- Job: joins a removable rear foot to the upright of a sheet-metal brake, so that the machine passes a door without its feet.
- Datum: the upright's flat rear face, a steel tube wall 70 mm wide.
- The foot is a tube 40 mm wide and 80 mm high, resting on the floor. Its front end is a tongue 20 mm thick on the inner half of that width. The tongue starts 11 mm behind the datum, and the foot's full-width shoulder lies at 70 mm.
- The tongue has two M10 threads, 47 mm behind the datum and 46 mm apart in height, centred on the foot.
- Load: 1.3 kN upward at the foot's far end, 370 mm behind the datum.
- The customer fits the foot with a hex key, from the outer side.
- 1,000 a year.

A half lap keeps the joint within the foot's own 40 x 80 mm outline and carries the bending in its 80 mm height. I mill it from S235 flat bar, which welds readily to the upright.

The first 10 mm keeps the full 40 mm width, for a broad weld. The rest, out to 70 mm, is cut to 20 mm thick to lie against the tongue. The weakest section runs through the screw holes, where the moment is 1.3 kN x 323 mm = 420 N m. About 13,400 mm³ of section modulus is left there, so the stress is 31 N/mm².

The screws see more: 1.3 x 323 / 46 = 9 kN each, which is why they use the full 46 mm spacing. Counterbores 10 mm deep sink their heads flush and leave 10 mm under them, so an M10 x 30 screw fills the tongue's thread. The two rear corners are chamfered by 6 mm.

The model, in CadQuery:

```python
"""Foot lug. The stand's half of the lap; its head is welded to the upright."""

import cadquery as cq

SCREW_HOLE = 11
SCREW_SINK = 18
SCREW_HEAD = 10
FOOT_W = 40
FOOT_H = 80
LUG_L, LUG_T, LUG_CORNER = 70, FOOT_W / 2, 6
FOOT_SCREW_Y, FOOT_SCREW_PITCH = 47, 46
LAP_HEAD = 10

lug = (
    cq.Workplane("XY")
    .box(LAP_HEAD, FOOT_H, FOOT_W, centered=(False, True, True))
    .union(cq.Workplane("XY").box(LUG_L, FOOT_H, LUG_T, centered=(False, True, False)))
    .edges("|Z")
    .edges(">X")
    .chamfer(LUG_CORNER)
    .faces(">Z")
    .workplane(origin=(FOOT_SCREW_Y, 0, LUG_T))
    .pushPoints([(0, -FOOT_SCREW_PITCH / 2), (0, FOOT_SCREW_PITCH / 2)])
    .cboreHole(SCREW_HOLE, SCREW_SINK, SCREW_HEAD)
)

result = lug
```
